- Sealed hull of a sewer crawler. Wanted for grip: 5 to 6.5 kg. 150 a year.
- Datum: ground under the front axle; x right, y back, z up, in mm.
- Axles: z 60, y 0 and 240. Each side has a 34 housing, flange seated at x ±41, four M3 on radius 20.5, and an inner bearing 21 × 5 ending at x ±5.5.
- Idler pins: 8 diameter, five a side, z 60, y 40 to 200; heads 11 × 1.5, flush.
- Contents: x ±32.7, y −21 to 392, standing on z 36. M4 screws at x 0, y 271 and 284.5, and at x ±17, y 150 and 203. M3 screws at x 0, y 24 and 64; x ±18, y 20 and 68; x ±19.25, y 100 and 222; x 9.9, y 129.2; x −9.9, y 110.8. Dowels of 3 at x ±12, y 142 and 212, and at x ±26, y 277.75.
- Deck: underside z 83, M3 rows at x ±38.2, eight a side from y −24, 60 apart; M3 also at x ±25, y −30.2, and x ±14, y 401. Dowels of 3 at x 38.2, y 66, and x −38.2, y 306.
- Tether joint: face y 405, 18 connector socket in the hull, 8.5 deep, at z 70, its lug to the right, M4 at x ±30, z 62.5 and 77.5; pulls 2 kN.
- Submerged; filled to 0.5 bar by an M10 × 1 valve in the nose, z 44.
- Modules hook into two slots in the nose: x ±14, 8 wide, 3 deep, open below, up to z 70.

The hull must be heavy, gas-tight and accurate between its bearings. Brass C360 gives about 5.7 kg and cuts fast. At 150 a year I mill it from one block, so no joint can leak, and nickel-plate it.

The side walls are 8 mm and the floor 9 mm. That thickness is for threads: every screw hole is blind, with over half a millimetre of metal left under the drill's point. The stern is 10 mm thick for the joint's screws.

Two webs, 11 mm thick and 28 long, rise from the floor to carry the inner axle bearings. Each web holds a left and a right bearing, 1 mm apart.

The room's corners have a 5.5 mm radius, so an 11 mm cutter reaches the 47 mm depth. An O-ring groove, 1.15 deep for 1.5 cord, runs inside the row of deck screws, which therefore need no seals. The nose is chamfered underneath, with a lug left round the filling valve.

The part in build123d (millimetres):

```python
"""Body."""

import math
from collections import namedtuple
from build123d import *

UP, DOWN, RIGHT, LEFT, BACK, FRONT = (0, 0, 1), (0, 0, -1), (1, 0, 0), (-1, 0, 0), (0, 1, 0), (0, -1, 0)
ACROSS = {UP: RIGHT, DOWN: RIGHT, RIGHT: BACK, LEFT: FRONT, BACK: LEFT, FRONT: RIGHT}
SIDES = (1, -1)
OUT = {1: RIGHT, -1: LEFT}
COARSE = {2: 0.4, 2.5: 0.45, 3: 0.5, 4: 0.7, 5: 0.8, 6: 1, 8: 1.25}  # ISO 261 pitches
LEAD_IN = 0.3
N7 = 0.01
GROOVE = {0.6: (0.8, 0.45), 1: (1.3, 0.75), 1.5: (2, 1.15)}  # width and depth for each O-ring cord


def polar(r, degrees):
    return r * math.cos(math.radians(degrees)), r * math.sin(math.radians(degrees))


def circle_of(r, count, start=0):
    return [polar(r, start + 360 * k / count) for k in range(count)]


def corners_of(x, y):
    return [(x, y), (-x, y), (-x, -y), (x, -y)]


AXLE_Z = 60
WHEELBASE = 240
BODY_HALF, BODY_BOTTOM, BODY_EDGE = 41, 27, 4
BODY_FRONT, BODY_REAR, BODY_TOP = -33, 405, 83  # length and height
ROOM_HALF, ROOM_FRONT, ROOM_REAR, ROOM_FLOOR, POCKET_R = 33, -25, 395, 36, 5.5  # the sealed room
WEB_HALF, WEB_LENGTH, WEB_TOP = 5.5, 28, 74  # the webs that carry the inner axle bearings
NOSE_SLOPE = (8, 11)  # depth and height of the chamfer under the nose
LUG_HALF, LUG_SLOPE = 10, (4, 6)  # the lug round the filling valve
NOSE_SLOT, NOSE_SLOT_DEEP, NOSE_SLOT_TOP = 8, 3, 70  # slots beside the lug, for hooking on modules
VALVE_Z = 44
RIM = 38.2  # the row of deck screws
DECK_SCREWS = [(s * RIM, -24 + 60 * k) for s in SIDES for k in range(8)] + [(s * 25, BODY_FRONT + BODY_HALF - RIM) for s in SIDES] + [(s * 14, BODY_REAR - 4) for s in SIDES]
DECK_DOWELS = [(RIM, 66), (-RIM, 306)]
DOWEL = (3, 8)
DUCT_IN = 14.5
DUCT_OUT = 24
DUCT_POSTS = (100, 222)
DUCT_X = (DUCT_IN + DUCT_OUT) / 2
TRAIN_MODULE = 1.25
TRAIN_TEETH = 32
IDLER_Y = [k * TRAIN_MODULE * TRAIN_TEETH for k in range(1, 6)]
IDLER_HEAD = (11, 1.5)
BUSH_BORE = 8
INNER_BEARING = (12, 21, 5)
HOUSING_SPIGOT = 34
HOUSING_SCREWS = circle_of(20.5, 4, 45)
MOTOR_FACE = 290
BULKHEAD_T = 24.5
BULKHEAD_SCREWS = [(0, MOTOR_FACE - y) for y in (5.5, BULKHEAD_T - 5.5)]
BULKHEAD_DOWELS = [(s * 26, MOTOR_FACE - BULKHEAD_T / 2) for s in SIDES]
LIFT_Y = 180
Worm = namedtuple("Worm", "module d teeth face backlash start end mesh")  # a single-start worm and its wheel
LIFT_WORM = Worm(1.25, 16, 36, 9, 0.2, 22, 46, 34)
LIFT_FACE = LIFT_Y - LIFT_WORM.mesh
WORM_SHOULDER = 52
BRACKET_T = 8
PEDESTAL_T = 10
FOOT_SCREW = 17
HEEL = 8
PEDESTAL_Y = LIFT_FACE + WORM_SHOULDER
STAND_SCREWS = [(s * FOOT_SCREW, y) for y in (LIFT_FACE + BRACKET_T / 2, PEDESTAL_Y + PEDESTAL_T / 2) for s in SIDES]
STAND_DOWEL = 12
STAND_DOWELS = [(s * STAND_DOWEL, y) for y in (LIFT_FACE - HEEL / 2, PEDESTAL_Y + PEDESTAL_T + HEEL / 2) for s in SIDES]
TETHER_Z = 70
FORK_SCREWS = corners_of(30, 7.5)
Insert = namedtuple("Insert", "d way nose")  # the seat, the way for the cores behind its shoulder, the plug's nose
STERN_INSERT = Insert(18, 15, 13)
SOCKET_DEEP = 8.5
INSERT_LUG, LUG_SLOT = (3, 1.5, 2), (3, 2.2)  # a lug (width, reach, thickness) in a slot (reach, depth) clocks each insert within 0.2 degrees
CONTROL_SCREWS = corners_of(18, 24)
CONTROL_Y = 44
CONVERTER_SCREWS = [(0, CONTROL_Y + s * 20) for s in SIDES]
RESISTOR_Y = 120
RESISTOR_LUGS = [(9.9, 9.2), (-9.9, -9.2)]
Holes = namedtuple("Holes", "kind d depth normal points through size recess", defaults=(False, 0, 0))


def drilled(d, depth, normal, points, through=True):
    return Holes("drill", d, depth, normal, points, through)


def fitted(d, depth, normal, points, through=False):
    """Reamed or bored, with a lead-in."""
    return Holes("fit", d, depth, normal, points, through)


def tapped(d, depth, normal, points, through=False, pitch=0):
    return Holes("tap", d, depth, normal, points, through, pitch or COARSE[d])


def on(normal, level, points):
    """Points of a face, from their two other coordinates in the order x, y, z."""
    k = [abs(c) for c in normal].index(1)
    return [(*p[:k], level, *p[k:]) for p in points]


def facing(point, normal):
    return Plane(point, ACROSS[normal], normal)


def at(point, normal=UP, spin=0):
    return facing(point, normal).location * Rot(0, 0, spin)


def chamfered(profile):
    """The corners (r, z, arc radius) of a profile given as (r, z), (r, z, chamfer) or (r, z, 0, radius of the arc that ends there)."""
    out = []
    for k, (r, z, c, arc) in enumerate((*p, 0, 0)[:4] for p in profile):
        for q in (profile[k - 1], profile[(k + 1) % len(profile)]) if c else ():
            f = c / math.hypot(q[0] - r, q[1] - z)
            out.append((r + f * (q[0] - r), z + f * (q[1] - z), 0))
        if not c:
            out.append((r, z, arc))
    return out


def half_section(profile):
    points = chamfered(profile)
    with BuildSketch(Plane.XZ) as section:
        with BuildLine():
            for a, b in zip(points, points[1:] + points[:1]):
                RadiusArc(a[:2], b[:2], -b[2]) if b[2] else Line(a[:2], b[:2])
        make_face()
    return section.sketch


def turned(profile):
    with BuildPart() as piece:
        revolve(half_section(profile), Axis.Z)
    return piece.part


def core_depth(holes):
    return holes.depth + 1.5 * holes.size + 0.1


def cutter(holes):
    r, deep = holes.d / 2, -holes.depth
    if holes.kind == "fit":
        wall = [(r + LEAD_IN, 0), (r, -LEAD_IN), (r, deep)]
    elif holes.kind == "sunk":
        wall = [(holes.size / 2, 0)] * bool(holes.recess) + [(holes.size / 2, -holes.recess), (r, r - holes.size / 2 - holes.recess), (r, deep)]
    elif holes.kind == "tap" and not holes.through:
        wall = [(r, 0), (r, deep), (r - holes.size / 2, deep), (r - holes.size / 2, -core_depth(holes))]
    else:
        wall = [(r, 0), (r, deep)]
    return turned([(0, 0), *wall, (0, wall[-1][1])])


def cut_holes(groups):
    for holes in groups:
        tool = cutter(holes)
        with Locations(*[at(p, holes.normal) for p in holes.points]):
            add(tool, mode=Mode.SUBTRACT)


def panel(half, y0, y1, r=0, grow=0):
    """A rectangle about the y axis, with round corners."""
    with BuildSketch() as sketch:
        with Locations((0, (y0 + y1) / 2)):
            size = (2 * (half + grow), y1 - y0 + 2 * grow)
            RectangleRounded(*size, r + grow) if r else Rectangle(*size)
    return sketch.sketch


def outline(points, rounds=()):
    """A polygon; rounds lists (corner number, radius)."""
    with BuildSketch() as sketch:
        with BuildLine():
            Polyline(*points, close=True)
        make_face()
        for k, r in rounds:
            fillet(sketch.vertices().sort_by_distance((*points[k], 0))[0], r)
    return sketch.sketch


def raise_on(plane, sketch, start, end, mode=Mode.ADD):
    """Extrudes a flat sketch between two heights over a plane."""
    extrude(plane.offset(start).from_local_coords(sketch), end - start, dir=plane.z_dir, mode=mode)


def cut_groove(plane, path, level, cord, way=-1):
    """The groove for an O-ring that follows path(0)."""
    width, depth = GROOVE[cord]
    with BuildSketch() as band:
        add(path(width / 2))
        add(path(-width / 2), mode=Mode.SUBTRACT)
    raise_on(plane, band.sketch, level, level + way * depth, Mode.SUBTRACT)


def cut_lug_slot(insert, mouth):
    """Beside an insert's seat; the mouth's z points out of the piece, its y toward the lug."""
    raise_on(mouth, panel(INSERT_LUG[0] / 2, 0, insert.d / 2 + LUG_SLOT[0], INSERT_LUG[0] / 2 - 0.05), -LUG_SLOT[1], 0, Mode.SUBTRACT)


IDLER_SEAT = BODY_HALF - IDLER_HEAD[1]
STANDOFFS = [(x, y + CONTROL_Y) for x, y in CONTROL_SCREWS]
RESISTOR_SCREWS = [(x, y + RESISTOR_Y) for x, y in RESISTOR_LUGS]
DUCT_SCREWS = [(s * DUCT_X, y) for s in SIDES for y in DUCT_POSTS]
FLOOR_HOLES = [tapped(4, 5.6, UP, on(UP, ROOM_FLOOR, STAND_SCREWS + BULKHEAD_SCREWS)),
               tapped(3, 6, UP, on(UP, ROOM_FLOOR, CONVERTER_SCREWS + RESISTOR_SCREWS + DUCT_SCREWS)), fitted(DOWEL[0], 5, UP, on(UP, ROOM_FLOOR, BULKHEAD_DOWELS + STAND_DOWELS))]
STERN = (0, BODY_REAR, TETHER_Z)
STERN_HOLES = [drilled(STERN_INSERT.way, BODY_REAR - ROOM_REAR, BACK, [STERN]), fitted(STERN_INSERT.d, SOCKET_DEEP, BACK, [STERN]),
               tapped(4, 6.1, BACK, on(BACK, BODY_REAR, [(x, TETHER_Z + z) for x, z in FORK_SCREWS]))]
BODY_HOLES = [
    tapped(3, 6, UP, on(UP, BODY_TOP, DECK_SCREWS)),
    fitted(DOWEL[0], 5, UP, on(UP, BODY_TOP, DECK_DOWELS)),
    tapped(3, 6.8, UP, on(UP, ROOM_FLOOR, STANDOFFS)),
    tapped(10, ROOM_FRONT - BODY_FRONT, FRONT, [(0, BODY_FRONT, VALVE_Z)], True, 1),
    drilled(18, 2 * WEB_HALF, RIGHT, on(RIGHT, WEB_HALF, [(0, AXLE_Z), (WHEELBASE, AXLE_Z)])),
    *[holes for s in SIDES for holes in (
        fitted(HOUSING_SPIGOT, BODY_HALF - ROOM_HALF, OUT[s], on(RIGHT, s * BODY_HALF, [(0, AXLE_Z), (WHEELBASE, AXLE_Z)]), True),
        fitted(INNER_BEARING[1] - N7, INNER_BEARING[2], OUT[s], on(RIGHT, s * WEB_HALF, [(0, AXLE_Z), (WHEELBASE, AXLE_Z)])),
        drilled(*IDLER_HEAD, OUT[s], on(RIGHT, s * BODY_HALF, [(y, AXLE_Z) for y in IDLER_Y]), False),
        fitted(BUSH_BORE, IDLER_SEAT - ROOM_HALF, OUT[s], on(RIGHT, s * IDLER_SEAT, [(y, AXLE_Z) for y in IDLER_Y]), True),
        tapped(3, 5.8, OUT[s], on(RIGHT, s * BODY_HALF, [(y + u, AXLE_Z + v) for y in (0, WHEELBASE) for u, v in HOUSING_SCREWS])))]]


def body_plan():
    with BuildSketch() as plan:
        add(panel(BODY_HALF, BODY_FRONT, BODY_REAR))
        chamfer(plan.vertices(), BODY_EDGE)
    return plan.sketch


def deck_seal_path(grow=0):
    return panel(ROOM_HALF, ROOM_FRONT, ROOM_REAR, POCKET_R, 1.8 + grow)


wedge = lambda slope: outline([(BODY_FRONT, BODY_BOTTOM), (BODY_FRONT + slope[0], BODY_BOTTOM), (BODY_FRONT, BODY_BOTTOM + slope[1])])
with BuildPart() as body:
    raise_on(Plane.XY, body_plan(), BODY_BOTTOM, BODY_TOP)
    chamfer(body.edges().filter_by(Axis.Y).group_by(Axis.Z)[0], BODY_EDGE)
    raise_on(Plane.YZ, wedge(LUG_SLOPE), -LUG_HALF, LUG_HALF, Mode.SUBTRACT)
    for s in SIDES:
        raise_on(Plane.YZ, wedge(NOSE_SLOPE), s * LUG_HALF, s * BODY_HALF, Mode.SUBTRACT)
    with BuildSketch(facing((0, BODY_FRONT, 0), FRONT)):
        with Locations(*[(s * (LUG_HALF + NOSE_SLOT / 2), NOSE_SLOT_TOP / 2) for s in SIDES]):
            SlotOverall(NOSE_SLOT_TOP, NOSE_SLOT, rotation=90)
    extrude(amount=-NOSE_SLOT_DEEP, mode=Mode.SUBTRACT)
    raise_on(Plane.XY, panel(ROOM_HALF, ROOM_FRONT, ROOM_REAR, POCKET_R), ROOM_FLOOR, BODY_TOP, Mode.SUBTRACT)
    for y in (0, WHEELBASE):
        raise_on(Plane.XY, panel(WEB_HALF, y - WEB_LENGTH / 2, y + WEB_LENGTH / 2), ROOM_FLOOR, WEB_TOP)
    cut_groove(Plane.XY, deck_seal_path, BODY_TOP, 1.5)
    cut_lug_slot(STERN_INSERT, Plane(STERN, UP, BACK))
    cut_holes(BODY_HOLES + FLOOR_HOLES + STERN_HOLES)

result = body.part
```
